Inside a toy robot's head a hollow drum carries four printed faces, a quarter turn each, and shows them one by one in a window about 88 × 44 mm. Two of these pieces make the drum.

Datum: the drum's centre; x along its axis.

- At each end a hub is laid in before the drum is closed. Its square plug, 20.9 to 21 across with 5.5 mm corners, reaches from x 50.2 in to 46.2. Four lugs, 3 wide, stand 1.3 out from the plug's flats between x 47.1 and 48.6. They must lie behind the drum's end wall, so that the hub can't pull out.
- The flats must drive the drum without visible lag.
- Room: radius 32 in the middle, falling to 30 at the ends, and x ±50.
- Turned by hand against clicks of up to 0.06 N m.
- No seam across a face.
- 120,000 pieces a year, from one tool if possible.

A drum split along its axis can be closed round both hubs, and if the halves are alike one tool makes both. I mould them in ABS, which takes print and cement.

The drum is 100 mm long and Ø62 in the middle, where a quarter has a chord of 44 mm and fills the window. It narrows towards Ø58 at the ends. The wall is 1.1 mm; the clicks load it very little.

The parting runs through two opposite corners of the square hole. Each half then has a V with open flanks, which leaves the mould freely, and the seam falls between faces, with two whole faces on each half. The halves close round the plug, so it needs no room to slide in, and the hole is 21.05 across, 0.05 more than the plug. On flats only 10 mm long, the 0.25 of a sliding fit would let the drum lag by 3° when a hub is turned back, 1.7 mm at the faces, which shows; this hole leaves under 1° and 0.5 mm. The hubs are nylon and their plugs grow by about 0.1 mm as they take up moisture, so before the tool is made the hole is to be matched to moulded hubs that have done so. The end wall lies between x 48.9 and 50 at the parting and leans inward by 0.1 mm at the lugs, for draft, so they sit 0.2 mm behind it.

Two pins of Ø2.2 on one edge and two holes on the other line the halves up for cementing. Turned over, pins meet holes.

The part in OpenSCAD (millimetres):

```openscad
// Drum half.

$fn = 180;
eps = 0.01;

DRAFT = 0.6;
DRUM_R = 31;
DRUM_END_R = 29;
DRUM_HALF = 50;
DRUM_WALL = 1.1;
DRUM_PINS = [-32, 32];
DRUM_PIN_Y = 27.5;
PIN_D = 2.2;
PIN_L = 3;
PIN_PLAY = 0.15;
PIN_BOSS_D = 4.2;
PIN_CHAMFER = 0.3;
PLUG_W = 21;
PLUG_R = 5.5;
KEY_PLAY = 0.05;  // the halves close round the plug, so it needs no room to slide in
EAR_X = 70;

// A round boss or core pin of diameter d at z = tip, which widens toward z = root.
module post(d, tip, root) {
    length = abs(root - tip);
    translate([0, 0, tip])
        mirror([0, 0, root < tip ? 1 : 0])
            cylinder(h = length, r1 = d / 2, r2 = d / 2 + length * tan(DRAFT));
}

// Half the barrel, about x; below extends it under the parting plane.
module drum_body(inset = 0, below = 0) {
    half = DRUM_HALF + 1;
    rise = DRUM_R - DRUM_END_R;
    bow_r = (half * half + rise * rise) / (2 * rise);
    steps = 24;
    end_x = DRUM_HALF - inset;
    top = DRUM_R + 2;

    intersection() {
        rotate([0, 90, 0])
            rotate_extrude()
                polygon(concat(
                    [[0, half], [0, -half]],
                    [for (i = [0 : steps])
                        let (x = -half + 2 * half * i / steps)
                        [DRUM_R - inset - bow_r + sqrt(bow_r * bow_r - x * x), x]]
                ));
        // the ends lean in by the draft
        rotate([90, 0, 0])
            linear_extrude(3 * DRUM_R, center = true)
                polygon([
                    [-end_x - below * tan(DRAFT), -below],
                    [end_x + below * tan(DRAFT), -below],
                    [end_x - top * tan(DRAFT), top],
                    [-end_x + top * tan(DRAFT), top]
                ]);
    }
}

module drum_key() {
    rotate([90, 0, 90])
        linear_extrude(2 * EAR_X, center = true)
            rotate(45)
                offset(r = PLUG_R)
                    square(PLUG_W + KEY_PLAY - 2 * PLUG_R, center = true);
}

module room() {
    difference() {
        drum_body(DRUM_WALL, eps);
        for (x = DRUM_PINS, s = [-1, 1])
            translate([x, s * DRUM_PIN_Y, 0])
                post(PIN_BOSS_D, -2 * eps, DRUM_R);
    }
}

module pin() {
    hull() {
        translate([0, 0, -PIN_L])
            cylinder(h = PIN_L, d = PIN_D - 2 * PIN_CHAMFER);
        translate([0, 0, -PIN_L + PIN_CHAMFER])
            cylinder(h = PIN_L - PIN_CHAMFER + 0.5, d = PIN_D);
    }
}

difference() {
    drum_body();
    room();
    drum_key();
    for (x = DRUM_PINS)
        translate([x, -DRUM_PIN_Y, 0])
            post(PIN_D + PIN_PLAY / 2, 2 * PIN_L, -eps);
}
for (x = DRUM_PINS)
    translate([x, DRUM_PIN_Y, 0])
        pin();
```
